Under the hub of a tethered inspection drone hangs a cage with its power supply, and four of these parts carry it. Each one stands between the underside of a 1.5 mm laminate plate and the top of a 1 mm aluminium tray, 46.5 mm below. Both have a 3.4 mm hole on the part's axis, and a circuit board's edge passes 11 mm from that axis. Hard landings and a snagged tether put up to 20 N of pull and 10 N of side force on each. The cage has to come off for service. We need 40 a year, for outdoor use.

The gap sets the length at 46.5 mm, and the 3.4 mm holes suit M3 screws, so I make a plain round pillar with an M3 thread in each end. Screws from above and below let the cage come off without disturbing the plate.

A diameter of 6 mm leaves 1.5 mm of wall round the thread and stays well clear of the board. With both ends held, 10 N of side force bends it by 10 × 46.5 / 2 = 233 N mm. The threaded end has a section modulus of about 20 mm³, so the stress is 12 MPa, which is little for 6061 aluminium.

It is bar, faced and tapped on the lathe. The threads are 8 mm deep, with the tap drill 1.5 mm deeper. Small chamfers take off the sharp rims. It stays bare, since 6061 resists the weather well enough.

The part in CadQuery (millimetres):

```python
"""Hanger."""

import cadquery as cq

Z_ARM = 324
HUB_H = 20
PLATE_T = 1.5
Z_BELLY = Z_ARM - HUB_H / 2 - PLATE_T
Z_CAGE_TOP = 266
PILLAR_D = 6

THREADS = {3: (0.5, 2.5), 4: (0.7, 3.3)}  # pitch, tap drill


def tapped(body, face, d, depth):
    """A blind thread, with the tap drill three pitches deeper."""
    pitch, core = THREADS[d]
    return body.faces(face).workplane(origin=(0, 0, 0)).cboreHole(core, d, depth, depth + 3 * pitch)


d, length, thread, depth = PILLAR_D, Z_BELLY - Z_CAGE_TOP, 3, 8

piece = cq.Workplane("XY").circle(d / 2).extrude(length).edges("%CIRCLE").chamfer(0.3)
for face in (">Z", "<Z"):
    piece = tapped(piece, face, thread, depth)

result = piece
```
